Piston of a double-acting cylinder that shuts a gripper's jaws. Its underside is the datum.
- Bore 20 mm, stroke 12 mm, 8 bar: 251 N of thrust.
- The rod is 8 mm across, with its end face 11 above the datum and an M5 thread in it. No air may pass between the two sides along the rod.
- Up to 355 N sideways must be carried on the bore, as far from the rod's bush above as possible.
- Cylinder switches outside need a split magnet ring, 19.4 x 14 x 4 mm.
- A washer 14 x 10 x 1.5 mm on top has its face at 19; a similar fixed washer meets the underside.
- With the jaws shut, an air port begins 16.5 above the datum and must stay open.
- Yearly need: 6,000.

Three rings have to share about 16 mm of height. The guide ring goes lowest, from 1.4 mm up, which gives the longest base to the rod's bush: 355 N on 20 x 4 mm is 4.4 MPa. The 16 x 2 O-ring follows in a groove that leaves it 1.7 mm to the bore (15% squeeze), then the magnet.

Aluminium 6061-T6 is light and doesn't shield the magnet. The piston is turned to 19.7 mm, so the guide ring touches the bore and the metal doesn't. The rim stops at 16.5 mm to leave the port open, and a 15 mm boss goes on to carry the front washer over a bead.

The rod sits 7.5 mm deep in an 8 mm seat, with a groove for a small O-ring round it. That ring shuts the way through the screw hole. The M5 screw enters from below, its countersink deep enough to keep the head 0.2 mm under the face.

CAD program (CadQuery, mm):

```python
"""Piston."""

import cadquery as cq

EDGE = 0.3  # lead-in of small holes and shaft ends
BORE_D = 20
BORE_EDGE = 0.5
ROD_D = 8
PISTON_D = 19.7
PISTON_H = 17.5
PISTON_WEB = 11
PISTON_RIM_H, PISTON_BOSS_D = 16.5, 15  # the rim leaves the upper port open
GUIDE_BORE = 17
GUIDE_Z = 1.4
SEAT_GROOVE_D = 9.6
SEAT_GROOVE_W = 1.3
SEAT_GROOVE_Z = 12.5
PISTON_GROOVE_D = 16.6
PISTON_GROOVE_W = 2.65
PISTON_GROOVE_Z = 7
MAGNET_BORE = 14
MAGNET_Z = 11
RING_GROOVE_W = 4.15  # for the guide ring and the magnet
PISTON_SCREW_SINK = 0.2
M5_CLEAR = 5.5
BUMPER_BORE = 10
BARB_D, BARB_H, BARB_NECK, BARB_EDGE = 10.6, 1, 0.5, 0.2  # a bumper is stretched over this bead
FLAT_HEAD_D = 9.7
FLAT_RIM = 0.35
PISTON_SINK_D = FLAT_HEAD_D + 2 * (FLAT_RIM + PISTON_SCREW_SINK)
PISTON_GROOVES = [(MAGNET_BORE, MAGNET_Z, RING_GROOVE_W), (PISTON_GROOVE_D, PISTON_GROOVE_Z, PISTON_GROOVE_W), (GUIDE_BORE, GUIDE_Z, RING_GROOVE_W)]


def barb(body):
    """The spigot for a bumper, on the top face of a body: a neck, then a bead with its lead-in."""
    return (
        body.faces(">Z").workplane()
        .circle(BUMPER_BORE / 2).extrude(BARB_NECK)
        .faces(">Z").workplane()
        .circle(BARB_D / 2).extrude(BARB_H - BARB_NECK)
        .faces(">Z").edges().chamfer(BARB_EDGE)
    )


piston = (
    cq.Workplane("XY")
    .circle(PISTON_D / 2).extrude(PISTON_RIM_H)
    .edges("%CIRCLE").chamfer(BORE_EDGE)
    .union(cq.Workplane("XY").circle(PISTON_BOSS_D / 2).extrude(PISTON_H))
)
for d, z, width in PISTON_GROOVES:
    piston = piston.cut(cq.Workplane("XY", origin=(0, 0, z)).circle(BORE_D / 2).circle(d / 2).extrude(width))
piston = barb(piston)
piston = (
    piston.faces(">Z").workplane(origin=(0, 0, 0))
    .cskHole(ROD_D, ROD_D + 2 * EDGE, 90, depth=PISTON_H + BARB_H - PISTON_WEB)
    .cut(cq.Workplane("XY", origin=(0, 0, SEAT_GROOVE_Z)).circle(SEAT_GROOVE_D / 2).extrude(SEAT_GROOVE_W))
    .faces("<Z").workplane(origin=(0, 0, 0))
    .cskHole(M5_CLEAR, PISTON_SINK_D, 90)
)

result = piston
```
